An air-service stand 1.3 m high and about 100 kg in mass needs a footing on a concrete floor that takes M12 anchors. Two uprights stand on it in one line: a hollow column 200 mm square, and a hollow post 50 mm square whose axis is 395 mm from the column's. Hoses hang on the stand, and somebody may lean on its top with 300 N, square to that line. Four are made a year.

The footing must join two uprights and stop the stand from tipping. A flat plate of 10 mm mild steel, laser-cut with its holes, does both; the uprights are welded on.

Along their line the uprights measure 520 mm over their outer faces. The plate is 560 long, which leaves 20 mm for the weld at either end. Across that line it is 400 wide.

Leaning brings 300 N x 1.3 m = 390 N m, while the stand's own weight resists with about 1000 N x 0.2 m = 200. So it has to be anchored. Four 13.5 mm holes sit 30 mm in from the edges, clear of both uprights. Two of them share a pull of (390 − 200)/0.37, or about 510 N, which is little for M12. A fifth hole of the same size lies under the column. The corners have a 10 mm radius.

CAD program (CadQuery, mm):

```python
"""Stand base."""

import cadquery as cq

CLEARANCE = {4: 4.5, 5: 5.5, 6: 6.6, 8: 9, 10: 11, 12: 13.5, 16: 17.5, 20: 22}  # holes for screws, ISO 273
ANCHOR = CLEARANCE[12]  # for M12 floor anchors, which are set on site
FOOT_T = 10
STAND_BASE = (560, 400)
STAND_COLUMN = (200, 200, 5)
STAND_POST = (50, 50, 3)
STAND_PANEL_W = 270
STAND_EDGE = 20


def corners(x, y):
    return [(i * x / 2, j * y / 2) for i in (-1, 1) for j in (-1, 1)]


STAND_POST_X = STAND_EDGE + STAND_POST[0] / 2 - STAND_BASE[0] / 2
STAND_PANEL_X = STAND_POST_X + (STAND_POST[0] + STAND_PANEL_W) / 2
STAND_COLUMN_X = STAND_PANEL_X + (STAND_PANEL_W + STAND_COLUMN[0]) / 2
STAND_ANCHORS = corners(STAND_BASE[0] - 60, STAND_BASE[1] - 60)


def make_stand_base():
    return (
        cq.Workplane("XY")
        .box(*STAND_BASE, FOOT_T, centered=(True, True, False))
        .edges("|Z")
        .fillet(10)
        .faces(">Z")
        .workplane(origin=(0, 0, FOOT_T))
        .pushPoints([*STAND_ANCHORS, (STAND_COLUMN_X, 0)])
        .hole(ANCHOR)
    )


result = make_stand_base()
```
